A survey antenna must hear satellites, not their echoes from the drone below it. This piece carries the antenna on its mast and screens it from underneath. The mast's top face is the datum: a round tube, 30 mm outside with a 27 mm bore. The antenna is a disc of 64 mm diameter and 70 g, with four M3 threads, 6 mm deep, on a 50 mm circle. Its cable leaves from the middle and goes down the mast with its connector on. Round that exit lies an O-ring of 25 mm bore and 1.5 mm cord, which must keep rain out of the mast. Screws are reached from below, with the antenna in place. Sixty a year.

A screen for radio echoes has to conduct and reach beyond the antenna. An aluminium disc of 88 mm stands out 12 mm all round. With spigot, disc and ring recess all on one axis, it is a turned part, in 6061-T6.

The disc is 2.5 mm thick. A spigot of 26.9 mm goes 8 mm into the mast, with 0.05 mm a side for the bond, and a shoulder rests on the mast's end. From there a cone spreads to 42 mm diameter under the disc, which stiffens its middle. The cone stops there on purpose: M3 heads on the 50 mm circle reach in to about 44 mm, so they seat on the flat underside.

A 23 mm bore passes cable and connector. At the top it widens to 28 mm, 1.15 mm deep. The O-ring fits this recess and is pressed by the antenna's flat base. The screw holes are drilled in a jig.

The part in CadQuery (millimetres):

```python
"""Ground plane."""

import math
import cadquery as cq

CLEAR_M3 = 3.4
CORD, CORD_GROOVE = 1.5, (2.1, 1.15)  # the O-ring's cord; width of a closed groove (not used here) and depth of the recess
SURVEY_MAST = (30, 63, 27)
GROUND_PLANE_D = 88
GROUND_PLANE_H = 9
PUCK_BOLTS = 50
PUCK_RING = 25
HEAD_SPIGOT = 8


def polar(r, angle):
    return r * math.cos(math.radians(angle)), r * math.sin(math.radians(angle))


def circle_of(d, count, start=45):
    return [polar(d / 2, start + k * 360 / count) for k in range(count)]


def half_section(points):
    """The (radius, height) outline of a round piece."""
    return cq.Workplane("XZ").polyline(points).close()


PLANE_SPIGOT_R, PLANE_T, PLANE_BORE = SURVEY_MAST[2] / 2 - 0.05, 2.5, 23
PLANE_OUTSIDE = [(PLANE_SPIGOT_R - 0.4, -HEAD_SPIGOT), (PLANE_SPIGOT_R, 0.4 - HEAD_SPIGOT), (PLANE_SPIGOT_R, 0), (SURVEY_MAST[0] / 2 + 1, 0), (21, GROUND_PLANE_H - PLANE_T),
                 (GROUND_PLANE_D / 2 - 0.5, GROUND_PLANE_H - PLANE_T), (GROUND_PLANE_D / 2, GROUND_PLANE_H - PLANE_T + 0.5), (GROUND_PLANE_D / 2, GROUND_PLANE_H - 0.5), (GROUND_PLANE_D / 2 - 0.5, GROUND_PLANE_H)]
PLANE_INSIDE = [(PUCK_RING / 2 + CORD, GROUND_PLANE_H), (PUCK_RING / 2 + CORD, GROUND_PLANE_H - CORD_GROOVE[1]), (PLANE_BORE / 2, GROUND_PLANE_H - CORD_GROOVE[1]), (PLANE_BORE / 2, -HEAD_SPIGOT)]
PUCK_SCREWS = circle_of(PUCK_BOLTS, 4)

result = (
    half_section(PLANE_OUTSIDE + PLANE_INSIDE)
    .revolve(360, (0, 0), (0, 1))
    .faces(">Z")
    .workplane(origin=(0, 0, GROUND_PLANE_H))
    .pushPoints(PUCK_SCREWS)
    .hole(CLEAR_M3)
)
```
